Needed: the first gear of a track drive, carried on a gearmotor's shaft. All stations are from the gearhead's mounting face.

- Shaft 14 mm, ending at 35, with a 5 x 5 x 25 key sunk 3 deep.
- A fixed plate fills 0 to 6.
- The mate has 60 teeth, module 2, 20 degrees, and lies from 8 to 23 at 78 mm centres.
- A 6805 bearing (25 x 37 x 7) from 27 to 34 supports the outer end; its inner ring is 28.8 across.
- Torque 25 N m steady, 43 N m peak, reversing.
- The bearing is pressed on at the bench. The pair then goes onto the motor without any force on the gearhead, and must not creep along the shaft.
- 40 a year.

78 mm centres against 60 teeth leave 18 teeth. The peak force is 43 / 0.018 = 2.4 kN, which over 14 mm of shared face gives about 275 MPa at the root. Case-hardened 16MnCr5 bears that and the wear of a small gear.

The piece is one stepped turning. Teeth run from 7 to 22, 1 mm clear of the plate. A 28 mm collar follows to 27, then a 25.01 journal for the bearing. The collar lies below the 31 mm root circle, so the hob runs out freely, and it touches only the bearing's inner ring.

Bore and journal are ground after hardening. The bore, at 14.02, slides onto the shaft without a blow. An M4 set screw through the collar, a quarter turn from the keyway, stops it creeping; there it weakens no tooth.

The model, in build123d:

```python
"""Track pinion."""

from math import acos, cos, degrees, pi, radians, sin, tan
from build123d import *

class Round:
    """A turned form: steps of (diameter, end station) outside and inside, beginning at the station `start`.

    (d, end, d at the end) is a cone, a diameter of 0 inside is solid. The piece's own origin is at `start`.
    """

    def __init__(self, start, outside, inside=(), edge=0.5):
        self.start, self.end, self.edge = start, outside[-1][1], edge
        self.length = self.end - start
        self.outside, self.inside = outside, inside or [(0, self.end)]
        self.d = max(step[0] for step in outside)
        self.at = Pos(0, 0, start)

    def z(self, station):
        return station - self.start

    def corners(self, steps):
        starts = [self.start, *(step[1] for step in steps)]
        points = [p for z, (d, end, *cone) in zip(starts, steps) for p in ((d / 2, self.z(z)), ((cone or [d])[0] / 2, self.z(end)))]
        return [p for p, before in zip(points, [None, *points]) if p != before]

    def line(self, way):
        """(radius, z) along the outside (1) or inside (-1), with a lead-in chamfer at every edge but those of grooves."""
        own, other = (self.corners(steps) for steps in (self.outside, self.inside)[::way])
        path, out = [other[0], *own, other[-1]], []
        for before, (r, z), after in zip(path, path[1:], path[2:]):
            face, run = (before, after) if before[1] == z else (after, before)
            groove = face in own and any(way * q >= way * r - 3 for q, at in own if 0 < (z - at) * (run[1] - z) / (abs(run[1] - z) or 1) < 3 and q != face[0])
            size = round(min(self.edge, 0.35 * abs(face[0] - r), 0.35 * abs(run[1] - z)), 1)
            if r and size and face[1] == z and run[0] == r and way * face[0] < way * r and not groove:
                pair = [(r - way * size, z), (r, z + (size if run[1] > z else -size))]
                out += pair if face is before else pair[::-1]
            else:
                out.append((r, z))
        return out

    def section(self):
        return half_section(self.line(1) + self.line(-1)[::-1])


def polar(radius, angle, about=(0, 0)):
    return about[0] + radius * cos(radians(angle)), about[1] + radius * sin(radians(angle))


M4 = 4
M5 = 5
SLIP = 0.02
LIGHT_PRESS = 0.01
KEY_ROOM = 0.3
MODULE, BACKLASH = 2, 0.1
PINION_Z = 18
FLIPPER_HEAD = dict(pilot=28, screw=M4, circle=40, shaft=(12, 30), key=(4, 4, 20, 2.5), d=52, length=186)
TRACK_HEAD = dict(pilot=40, screw=M5, circle=52, shaft=(14, 35), key=(5, 5, 25, 3.0), d=60, length=215)
PINION, TRACK_PINION = (Round(7, [(MODULE * (PINION_Z + 2), 22), (28, 27), (25 + LIGHT_PRESS, 34)], [(head["shaft"][0] + SLIP, 34)]) for head in (FLIPPER_HEAD, TRACK_HEAD))
PINION_SCREW_AT = 24.5


def half_section(points):
    with BuildSketch() as half:
        Polygon(*points, align=None)
    return Plane.XZ * half.sketch


def radial(angle, radius, z):
    """A place on a round piece's side, with z pointing outward."""
    return Rot(0, 0, angle) * Pos(radius, 0, z) * Rot(0, 90, 0)


def keyway_top(key, shaft_d):
    return shaft_d / 2 - key[3] + key[1] + KEY_ROOM


def keyway(key, shaft_d):
    with BuildSketch() as way:
        Rectangle(keyway_top(key, shaft_d), key[0], align=(Align.MIN, Align.CENTER))
    return way.sketch


def gap_flank(module, teeth, backlash, count=5):
    """(radius, half angle of the gap) up a 20 degree involute flank, from the root to just past the tip."""
    pitch_r = module * teeth / 2
    base, root, past = pitch_r * cos(radians(20)), pitch_r - 1.25 * module, pitch_r + 1.1 * module
    involute = lambda r: tan(acos(min(base / r, 1))) - acos(min(base / r, 1))
    half = lambda r: degrees((pi * module / 2 + backlash) / (2 * pitch_r) + involute(r) - involute(pitch_r))
    low = max(base, root)
    return [(r, half(r)) for r in [root] * (root < base) + [low + (past - low) * k / (count - 1) for k in range(count)]]


def tooth_gaps(module, teeth, z, backlash=BACKLASH):
    """The gaps of a spur gear whose first tooth points along +x."""
    flank = gap_flank(module, teeth, backlash)
    with BuildSketch() as gap:
        with BuildLine():
            for way in (1, -1):
                points = [polar(r, way * half) for r, half in flank]
                Spline(*points[-5:])
                if len(points) > 5:
                    Line(*points[:2])
            for (r, half), out in ((flank[0], 0), (flank[-1], module)):
                ThreePointArc(polar(r, half), (r + out / 2, 0), polar(r, -half))
        make_face()
    return Sketch([Pos(0, 0, z) * Rot(0, 0, (k + 0.5) * 360 / teeth) * gap.face() for k in range(teeth)])


form = TRACK_PINION
head = TRACK_HEAD

with BuildPart() as pinion:
    revolve(form.section(), Axis.Z)
    for cut in (tooth_gaps(MODULE, PINION_Z, 0), keyway(head["key"], head["shaft"][0])):
        extrude(cut, form.length, (0, 0, 1), mode=Mode.SUBTRACT)
    with Locations(radial(90, 0, form.z(PINION_SCREW_AT))):
        Cylinder(M4 / 2, form.d, align=(Align.CENTER, Align.CENTER, Align.MIN), mode=Mode.SUBTRACT)

result = pinion.part
```
